Standing out from a loader's lifting carriage, this part holds the top of the spindle on which a loaded boom swings, and takes 29 kN horizontally. With the spindle axis as datum, x toward the carriage and y to the left, the carriage face is at x = 166 mm, the spindle is 70 mm in diameter, and a keeper on top is held by two M8 screws at x = -46, y = ±24; four M12 x 1 switches look down at the boom on an 86 mm radius at -86, -61, 45 and 70 degrees from x, and their four 4 mm leads come up near x = 128, y = -100. A sheet cover fits round it, 280 mm wide inside and reaching x = -120, with its front corners cut off by 88 mm at 45 degrees; 120 are needed a year.

A plate in line with the 29 kN is the direct answer: laser cut from 20 mm S235, welded to the carriage, and only then bored, in line with the spindle's lower support.

At the bore the pressure is 29 000 / (70 x 20) = 21 MPa. Across the bore and the switch hole beside it, 278 - 70 - 12 = 196 mm of width is left, so the pull there is only 7 MPa. The 20 mm also gives the switches and keeper screws full threads, so none needs a nut from below, where the boom passes.

The outline follows the cover 1 mm inside it, 1.4 mm along the cut-off corners, with 10 mm radii at the front corners, so the cover slips over it. One 24 mm hole lets all four switch leads through. Outline, lead hole and spindle hole come from one laser run, the last at 66 mm to leave metal for boring. The tapping cores, 6.8 mm for M8 and 11 mm for M12 x 1, are too small to laser cleanly through 20 mm, so the laser only marks their centres and they are drilled.

The part in build123d (millimetres):

```python
"""Upper lug."""

from math import cos, radians, sin
from build123d import *

PIVOT_X = -360  # swing axis, ahead of the column
SWING_ENDS = (-68, 52)  # 60 degrees each way about the middle of the transfer
BOTH = (-1, 1)
RAIL_X = -119
BLOCK_H = 55
CARRIAGE_W = 280
CARRIAGE_T = 20
CARRIAGE_BACK = RAIL_X - BLOCK_H
CARRIAGE_FRONT = CARRIAGE_BACK - CARRIAGE_T
LUG_T = 20
LUG_BACK = CARRIAGE_FRONT - PIVOT_X
COVER_FRONT = -120
COVER_CHAMFER = 88
SPINDLE_HEAD_D = 70
KEEPER_BOLTS = [(-46, -24), (-46, 24)]
DOG_R = 86
DOG_LEAD = 18
SLOW_DOWN = 25  # degrees before each limit, a second switch holds the drive to a creep
SWING_SWITCHES = [(DOG_R * cos(radians(turn)), DOG_R * sin(radians(turn)))
                  for turn in sorted(end + i * (DOG_LEAD - early) for i, end in zip(BOTH, SWING_ENDS) for early in (0, SLOW_DOWN))]
LUG_CABLE_AT, LUG_CABLE_D = (128, -100), 24


def circles(points, d):
    with Locations(*points):
        Circle(d / 2, mode=Mode.SUBTRACT)


def outline(*corners, mode=Mode.ADD):
    """A polygon; a corner (x, y, r) is rounded."""
    with BuildSketch() as shape:
        Polygon(*[corner[:2] for corner in corners], align=None)
        for x, y, radius in (corner for corner in corners if len(corner) == 3):
            fillet(shape.vertices().sort_by_distance((x, y, 0))[0], radius)
    add(shape.sketch, mode=mode)


half, front = CARRIAGE_W / 2 - 1, COVER_FRONT + 1
with BuildPart() as piece:
    with BuildSketch():
        outline((LUG_BACK, -half), (LUG_BACK, half), (front + COVER_CHAMFER, half, 10), (front, half - COVER_CHAMFER, 10),
                (front, COVER_CHAMFER - half, 10), (front + COVER_CHAMFER, -half, 10))
        circles([(0, 0)], SPINDLE_HEAD_D)
        circles([LUG_CABLE_AT], LUG_CABLE_D)
        circles(SWING_SWITCHES, 12)
        circles(KEEPER_BOLTS, 8)
    extrude(amount=LUG_T)

result = piece.part
```
